Outer hood of a robotic mower. Datum: ground under the drive axle; x forward, y left, z up.

- Chassis towers for 4.2 mm screws from below: (127, ±79) at z 137; (-75, ±109) at 198; (-238, ±109) at 205; (-356, ±32) at 210.
- Drive wheels: 99 mm radius, axle at z 99, outer faces near y ±187.
- Bumper top at z 101, rear skirt top at 106.5.
- Edge motor block: 54 mm square at (-157, -166), top at z 140, its last 9 mm tapering in by 6 mm a side.
- A top panel covers the middle out to y ±97, on eight 2.9 mm screws at (20, ±80), (-110, ±85), (-215, ±84), (-312, ±75).
- Charging fins screw on at (135, ±56), with tails down at x 153.5. A rain sensor plugs in at (-214, -106), 23 x 12.5 mm.
- Two dark trims are glued on at the back: a strip at z 182 to 217, and a tail plate at z 111.5 to 145.5, 226 mm wide at its foot and 177 at its top.
- Silver finish; sun, hose, branches.
- 50,000 a year.

Years of sun decide for ASA, and paint gives the silver. One moulding forms hood, fenders and tail, so no joints show between them.

The middle stays open under the top panel, which saves material and lets the panel's wells for camera, keypad and stop key sink through. It gives no quick access: the panel's screws enter from beneath, so the shell comes off first. A brace 24 mm wide crosses the opening near the back; it ties the sides together and takes the mould's gate, which the panel then hides. The wall is 3.2 mm, with small blends in the valley beside each fender and inside under its ridge and shoulder.

The arches have a 106.5 mm radius round a point 1 mm below the axle, which leaves 6.5 mm over the lugs from y 166 outward. Further in, the slope from valley to ridge passes over the lugs' inner ends, near y 145. Valley and ridge are raised by 4 mm over the wheel, and by 2 mm at the stations before and behind it to keep their lines fair, which leaves about 5 mm. Without this rise the gap would be about 1.5 mm, too little for mud and for the scatter of so large a moulding. A notch clears the motor block by at least 1 mm.

Eight bosses reach down to the towers, so the shell's fixing screws all come from below and none shows. The bosses of panel and fins sit in shallow cups, and their screws also enter from beneath. Every boss and cup stands upright, so the shell draws without slides.

The model, in FreeCAD:

```python
"""Shell."""

import math
import FreeCAD as App
import Part
from FreeCAD import Vector

THIN_WALL = 2
LOW_DRAFT = 0.75
BIG_BOSS = 8.4
BIG_PILOT = 3.3
SMALL_BOSS = 6
SMALL_CLEAR = 3.3
AXLE_Z = 99
CROWN_X, CROWN_HALF = (190, -385), 135
CROWN_HEIGHT, CROWN_FALL = (125, 213, 250, 243, 251.5, 226), (19, 14, 12, 14, 15, 18)
SHELL_ROWS = [
    ((110, 0), (158, 0), (170, 0), (180, 0), (184, 0, 117), (185, 0)),
    ((108, 25), (155, 40), (166, 43), (175, 46), (178, 52, 117), (179, 52)),
    ((104, 47), (148, 72), (157, 77), (165, 81), (165, 93, 117), (166, 94)),
    ((99, 58), (138, 87), (146, 93), (156, 99, 134), (152, 121, 116), (153, 122)),
    ((93, 64), (124, 93), (129, 101, 148), (144, 113, 143), (140, 149, 101), (141, 150)),
    ((87, 67), (112, 96), (116, 105, 153), (134, 123, 152), (125, 172, 97), (126, 173)),
    ((80, 69), (100, 98), (103, 108, 158), (123, 131, 161), (112, 183, 104), (113, 184)),
    ((66, 70), (80, 101), (82, 113, 167), (100, 144, 178), (103, 184, 139), (103, 186)),
    ((45, 71), (52, 105), (54, 119, 180), (66, 155, 199), (77, 183, 176), (77, 186)),
    ((20, 72), (22, 109), (24, 125, 192), (30, 160, 214), (40, 183, 201), (40, 187)),  # here and in the next row, valley and ridge are raised by 4 to clear the wheel's lugs
    ((-8, 73), (-8, 112), (-8, 131, 199), (-5, 162, 218), (0, 183, 209), (0, 187)),
    ((-40, 74), (-40, 114), (-40, 136, 202), (-40, 162, 212), (-40, 183, 201), (-40, 187)),
    ((-75, 74), (-75, 116), (-75, 139, 203), (-75, 162, 201), (-77, 181, 182), (-77, 187)),
    ((-120, 74), (-120, 117), (-120, 138, 208), (-120, 158, 197), (-120, 176, 184), (-120, 186)),
    ((-190, 74), (-190, 116), (-190, 133, 213), (-190, 150, 202), (-190, 166, 190), (-190, 179)),
    ((-255, 73), (-260, 112), (-260, 127, 215), (-260, 142, 206), (-260, 156, 196), (-260, 172)),
    ((-290, 70), (-300, 108), (-300, 122, 215), (-300, 135, 208), (-300, 148, 200), (-304, 167)),
    ((-313, 64), (-328, 101), (-328, 112, 215), (-327, 123, 210), (-326, 134, 205), (-337, 154)),
    ((-327, 53), (-345, 86), (-346, 94, 217), (-347, 102, 215), (-348, 110, 213), (-367, 126)),
    ((-336, 32), (-356, 52), (-360, 55), (-363, 58), (-367, 62), (-393, 72)),
    ((-340, 0), (-361, 0), (-366, 0), (-371, 0), (-376, 0), (-404, 0))]
SHELL_FOOT_Z = 78
FENDER_SWELL = [0.3, 0.3, 0.3, 0.7, 2.6, 5.4, 7, 4.6, 1.8, 0.8, 0.4, 0.3, 0.2, *[0.1] * 8]  # the crown between ridge and shoulder, at each station
FLANK_ROWS = [(166, 135, 112, 0.6, 0), (160, 133, 117, 0.8, 0), (160, 133, 121, 2.5, 0), (163, 136, 122, 4, 0), (166, 139, 123, 5, 0), (168, 141, 124, 5, 0), (171, 142, 125, 5, 1), (175, 146, 129, 4, 5), (179, 153, 142, 2, 8), (181, 155, 145, 2, 8)]
ARCH_R, RIM_FRONT_Z, RIM_REAR_Z, RIM_TAIL_Z, NOSE_GAP_Z = 106, 102, 108, 111, 107.5
EMBOSS, NOSE_LIP, TAIL_SWELL = 1, [(124, 119, 4), (161, 99)], 9  # the raised lip over the bumper, and the swell round the tail plate
SHELL_SCREWS = [(x, s * y) for x, y in ((127, 79), (-75, 109), (-238, 109), (-356, 32)) for s in (1, -1)]
SHELL_WALL = 3.2
SHELL_BLEND = 1.2
SHELL_BOSS = 20
BRIDGE_X = -273
PANEL_SCREWS = [(x, s * y) for x, y in ((20, 80), (-110, 85), (-215, 84), (-312, 75)) for s in (1, -1)]
CUP_DEPTH = 9
FIN_Y = 56
FIN_SCREW_X = 135
FIN_TAIL_X = 153.5
RAIN_X = -214
RAIN_Y = -106
TAIL_PLATE = [(88.5, 145.5), (113, 111.5)]
EDGE_X = -157
BLOCK_HALF = 27
BLOCK_TOP_Z = 140


def slope(degrees):
    return math.tan(math.radians(degrees))


def both_ways(half):
    """A front view (y, z) from its left half."""
    return [*half, *((-y, z, *rest) for y, z, *rest in reversed(half) if y)]


def rect(x0, x1, y0, y1, r=0):
    return [(x0, y0, r), (x1, y0, r), (x1, y1, r), (x0, y1, r)]


def around(x, y, length, width, r=0):
    return rect(x - length / 2, x + length / 2, y - width / 2, y + width / 2, r)


def outline(corners, grow=0, z=0):
    """The closed wire through corners (x, y, radius) at height z, set outward by grow."""
    points, count = [Vector(c[0], c[1], z) for c in corners], len(corners)
    sense = math.copysign(1, sum(a.x * b.y - b.x * a.y for a, b in zip(points, points[1:] + points[:1])))
    ways = [(points[(k + 1) % count] - points[k]).normalize() for k in range(count)]
    arcs = []
    for k, point in enumerate(points):
        before, after = ways[k - 1], ways[k]
        out = [Vector(w.y, -w.x, 0) * sense for w in (before, after)]
        corner = point + (out[0] + out[1]) * (grow / (1 + out[0].dot(out[1])))
        half = before.getAngle(after) / 2
        radius = corners[k][2] if len(corners[k]) > 2 else 0
        reach = (radius + grow) * math.tan(half) if radius else 0
        start, end = corner - before * reach, corner + after * reach
        middle = ((start + end) / 2 + corner * math.cos(half)) / (1 + math.cos(half))
        arcs.append((start, middle, end, reach))
    edges = []
    for k, (start, middle, end, reach) in enumerate(arcs):
        if reach:
            edges.append(Part.Arc(start, middle, end).toShape())
        edges.append(Part.LineSegment(end, arcs[(k + 1) % count][0]).toShape())
    return Part.Wire(edges)


def prism(plan, z0, z1, grow=0):
    return Part.Face(outline(plan, grow, z0)).extrude(Vector(0, 0, z1 - z0))


def pin(x, y, d, z0, z1):
    return Part.makeCylinder(d / 2, abs(z1 - z0), Vector(x, y, min(z0, z1)))


def post(x, y, d, tip, root, draft=LOW_DRAFT):
    """A boss, or a cored hole, that is d across at its tip."""
    (z0, r0), (z1, r1) = sorted([(tip, d / 2), (root, d / 2 + slope(draft) * abs(root - tip))])
    return Part.makeCone(r0, r1, z1 - z0, Vector(x, y, z0))


def pilot(x, y, d, mouth, end):
    """The cored hole for a tapping screw: d across where the thread bites, 4 mm in."""
    return post(x, y, d - 2 * slope(LOW_DRAFT) * (abs(end - mouth) - 4), end, mouth + math.copysign(1, mouth - end))


ALONG_X = App.Placement(Vector(0, 0, 0), App.Rotation(Vector(1, 1, 1), 120)).toMatrix()  # a sketch in (y, z), extruded along x
ALONG_Y = App.Placement(Vector(0, 0, 0), App.Rotation(Vector(1, 0, 0), 90)).toMatrix()  # a sketch in (x, z), extruded along -y


def crown(x, y):
    t, n = (CROWN_X[0] - x) / (CROWN_X[0] - CROWN_X[1]), len(CROWN_HEIGHT) - 1
    return sum(math.comb(n, k) * t ** k * (1 - t) ** (n - k) * (h - fall * (y / 100) ** 2) for k, (h, fall) in enumerate(zip(CROWN_HEIGHT, CROWN_FALL)))


def under_crown(lift):
    """All that lies under the crown, raised by lift."""
    step = (CROWN_X[1] - CROWN_X[0]) / (len(CROWN_HEIGHT) - 1)
    grid = [[Vector(CROWN_X[0] + k * step, side * CROWN_HALF, h + lift + (1 - 2 * abs(side)) * fall * (CROWN_HALF / 100) ** 2) for side in (-1, 0, 1)]
            for k, (h, fall) in enumerate(zip(CROWN_HEIGHT, CROWN_FALL))]
    surface = Part.BSplineSurface()
    surface.buildFromPolesMultsKnots(grid, [6, 6], [3, 3], [0, 1], [0, 1], False, False, 5, 2)
    return surface.toShape().extrude(Vector(0, 0, -200))


def crease(points, steps):
    """The left half of a line round the body, square to the centre plane at both ends."""
    lead = points[0] + Vector(0, points[1].y / 3, 0)
    tail = points[-1] + Vector(0, points[-2].y / 3, 0)
    # the poles of the cubic spline that passes each point at its step
    knots = [steps[0], *steps, steps[-1]]
    rows = [(lead, 0)]
    for k in range(1, len(points) - 1):
        t0, t1, t2, t3, t4 = knots[k - 1:k + 4]
        a = (t3 - t2) ** 2 / ((t3 - t0) * (t3 - t1))
        c = (t2 - t1) ** 2 / ((t4 - t1) * (t3 - t1))
        pole, share = rows[-1]
        pivot = 1 - a - c - a * share
        rows.append(((points[k] - pole * a) / pivot, c / pivot))
    poles = [points[-1], tail]
    for pole, share in reversed(rows):
        poles.append(pole - poles[-1] * share)
    poles.append(points[0])
    curve = Part.BSplineCurve()
    curve.buildFromPolesMultsKnots(poles[::-1], [4, *[1] * (len(steps) - 2), 4], steps, False, 3)
    return curve.toShape()


def steps_along(*lines):
    steps = [0.0]
    for k in range(1, len(lines[0])):
        steps.append(steps[-1] + sum((line[k] - line[k - 1]).Length for line in lines) / len(lines))
    return steps


def skinned(bands, steps):
    """A solid lofted from crease to crease: each band is two lines, or three if it is crowned."""
    faces = []
    for band in bands:
        left = Part.makeLoft([Part.Wire([crease(line, steps)]) for line in band], False, len(band) == 2, False, 8).Faces[0]
        faces += [left, left.mirror(Vector(0, 0, 0), Vector(0, 1, 0))]
    skin = Part.Compound(faces)
    skin.sewShape()
    solid = Part.Solid(skin.Shells[0])
    if not solid.isValid():
        solid.fix(1e-7, 1e-7, 1e-3)
    return solid


def shell_lines():
    """The shell's outer lines from its top opening to its foot, and their common steps."""
    on_crown = lambda p: Vector(*p) if len(p) > 2 else Vector(*p, crown(*p))
    opening, hood, valley, ridge, shoulder = ([on_crown(row[k]) for row in SHELL_ROWS] for k in range(5))
    foot, steps = [Vector(*row[5], SHELL_FOOT_Z) for row in SHELL_ROWS], steps_along(hood, valley, ridge, shoulder)
    band = [on_crown(((a.x + b.x) / 2, (a.y + b.y) / 2)) for a, b in zip(opening, hood)]
    middle = [(a + b) / 2 for a, b in zip(ridge, shoulder)]
    guide = crease(middle, steps)
    fender = [m + (b - a).cross(guide.tangentAt(step)).normalize() * swell for m, a, b, step, swell in zip(middle, ridge, shoulder, steps, FENDER_SWELL)]
    flank, first = [], len(SHELL_ROWS) - len(FLANK_ROWS)
    for k, (top, low) in enumerate(zip(shoulder, foot)):
        if k < first:
            flank.append([top + (low - top) * share for share in (0.25, 0.5, 0.75)])
            continue
        waist_z, band_top, band_foot, step, swell = FLANK_ROWS[k - first]
        inward = Vector(top.x - low.x, top.y - low.y, 0).normalize()
        lower = low + inward * (slope(2) * (band_foot - low.z)) + Vector(0, 0, band_foot - low.z)
        upper = lower + inward * step + Vector(0, 0, band_top - band_foot)
        share = (waist_z - upper.z) / (top.z - upper.z)
        flank.append([upper + (top - upper) * share - inward * min(swell, 0.85 * share * (top - upper).dot(inward)), upper, lower])
    return [opening, band, hood, valley, ridge, fender, shoulder, *map(list, zip(*flank)), foot], steps


def shell_bands(depth):
    """The shell's bands, depth under its outer face."""
    lines, steps = shell_lines()
    moved = []
    for k, line in enumerate(lines):
        guide, row = crease(line, steps), []
        for i, p in enumerate(line):
            runs = [lines[j + 1][i] - lines[j][i] for j in (k - 1, k) if 0 <= j < len(lines) - 1]
            normals = [run.cross(guide.tangentAt(steps[i])).normalize() for run in runs]
            shift = (normals[0] + normals[-1]) / (1 + normals[0].dot(normals[-1]))
            if k == 0:
                shift = Vector(0, 0, 1 / shift.z)
            elif k == len(lines) - 1:
                shift = Vector(shift.x, shift.y, 0)
            row.append(p - Vector(shift.x, shift.y if 0 < i < len(line) - 1 else 0, shift.z) * depth)
        moved.append(row)
    return [moved[a:b + 1] for a, b in ((0, 2), (2, 3), (3, 4), (4, 6), (6, 7), (7, 8), (8, 9), (9, 10))]


def blended(bands, k):
    """The bands with a narrow fillet band in the crease that follows band k."""
    line = bands[k][-1]
    before, after = ([p + (q - p).normalize() * min(SHELL_BLEND, (q - p).Length / 4) for p, q in zip(line, other)] for other in (bands[k][-2], bands[k + 1][1]))
    middle = [(a + b) / 4 + p / 2 for a, p, b in zip(before, line, after)]
    return [*bands[:k], [*bands[k][:-1], before], [before, middle, after], [after, *bands[k + 1][1:]], *bands[k + 2:]]


def shell_layer(outer, inner, first=0):
    """The wall between two depths under the shell's face. The whole shell has fillets in its valley, and inside under its ridge and shoulder."""
    a, b = shell_bands(outer)[first:], shell_bands(inner)[first:]
    if not first:
        a, b = blended(a, 1), blended(blended(b, 3), 2)
    return skinned([*a, [a[-1][-1], b[-1][-1]], *b, [b[0][0], a[0][0]]], shell_lines()[1])


def shell_reliefs():
    """What is open under the shell's rim: the wheel arches, the gap over the bumper and the notch for the edge motor."""
    side = [(230, RIM_FRONT_Z), (0, RIM_FRONT_Z), (-ARCH_R, RIM_REAR_Z), (-450, RIM_TAIL_Z), (-450, 40), (230, 40)]
    notch = [(EDGE_X - BLOCK_HALF - 3.5, 90), (EDGE_X - BLOCK_HALF - 1, BLOCK_TOP_Z + 1.5, 9), (EDGE_X + BLOCK_HALF + 1, BLOCK_TOP_Z + 1.5, 9), (EDGE_X + BLOCK_HALF + 3.5, 90)]
    return [prism(side, -240, 240).transformed(ALONG_Y),
            *(pin(0, AXLE_Z - 1, 2 * ARCH_R + 1, s * 166, s * 240).transformed(ALONG_Y) for s in (1, -1)),
            prism(both_ways([(100, NOSE_GAP_Z), (118, NOSE_GAP_Z - 9)]), 130, 230).transformed(ALONG_X),
            prism(notch, 150, 240).transformed(ALONG_Y)]


def shell_seat(x, y):
    return round(crown(x, y)) - SHELL_BOSS


def cup_seat(x, y):
    return round(crown(x, y)) - CUP_DEPTH


GATE_Z = round(crown(BRIDGE_X, 0) - 0.1, 1)
FIN_SCREWS = [(FIN_SCREW_X, FIN_Y), (FIN_SCREW_X, -FIN_Y)]
RAIN_PLAN = around(RAIN_X, RAIN_Y, 23, 12.5, 6)
PLATE_VIEW = both_ways([(*TAIL_PLATE[0], 14), (*TAIL_PLATE[1], 2)])

shell = shell_layer(0, SHELL_WALL)
raised = shell_layer(-EMBOSS, EMBOSS, first=3)
shell = shell.fuse([raised.common(prism(both_ways(NOSE_LIP), 100, 230).transformed(ALONG_X)),
                    raised.common(prism(PLATE_VIEW, -440, -290, TAIL_SWELL).transformed(ALONG_X))])
shell = shell.cut(shell_reliefs())

# a brace with the gate's pad
brace = prism(around(BRIDGE_X, 0, 24, 150), 200, 260).common(under_crown(-0.7)).cut(under_crown(-0.7 - SHELL_WALL))
shell = shell.fuse([brace, post(BRIDGE_X, 0, 10, GATE_Z, GATE_Z - 2)])

bosses = [post(x, y, BIG_BOSS, shell_seat(x, y), 250) for x, y in SHELL_SCREWS]
cups = [post(x, y, SMALL_BOSS + 4.2, cup_seat(x, y) - THIN_WALL, 250) for x, y in PANEL_SCREWS + FIN_SCREWS]
ceiling = under_crown(-1.4)
shell = shell.fuse([boss.common(ceiling) for boss in bosses + cups])

# fillets where the bosses and cups meet the shell
eased = SHELL_SCREWS[:4] + PANEL_SCREWS + FIN_SCREWS
roots = [e for e in shell.Edges
         if all(any(math.dist((v.X, v.Y), at) < BIG_BOSS for at in eased) for v in e.Vertexes)
         and type(e.Curve) not in (Part.Line, Part.Circle)]
shell = shell.makeFillet(SHELL_WALL / 4, roots)

shell = shell.cut([*(pilot(x, y, BIG_PILOT, shell_seat(x, y), shell_seat(x, y) + SHELL_BOSS - 4.5) for x, y in SHELL_SCREWS),
                   *(post(x, y, SMALL_BOSS + 0.6, cup_seat(x, y), 250).fuse(pin(x, y, SMALL_CLEAR, cup_seat(x, y) - 3, 250)) for x, y in PANEL_SCREWS + FIN_SCREWS),
                   *(pin(FIN_TAIL_X, y, 8.8, 135, 165) for _, y in FIN_SCREWS),
                   prism(RAIN_PLAN, 210, 240, 0.1)])

result = shell
Part.show(result)
```
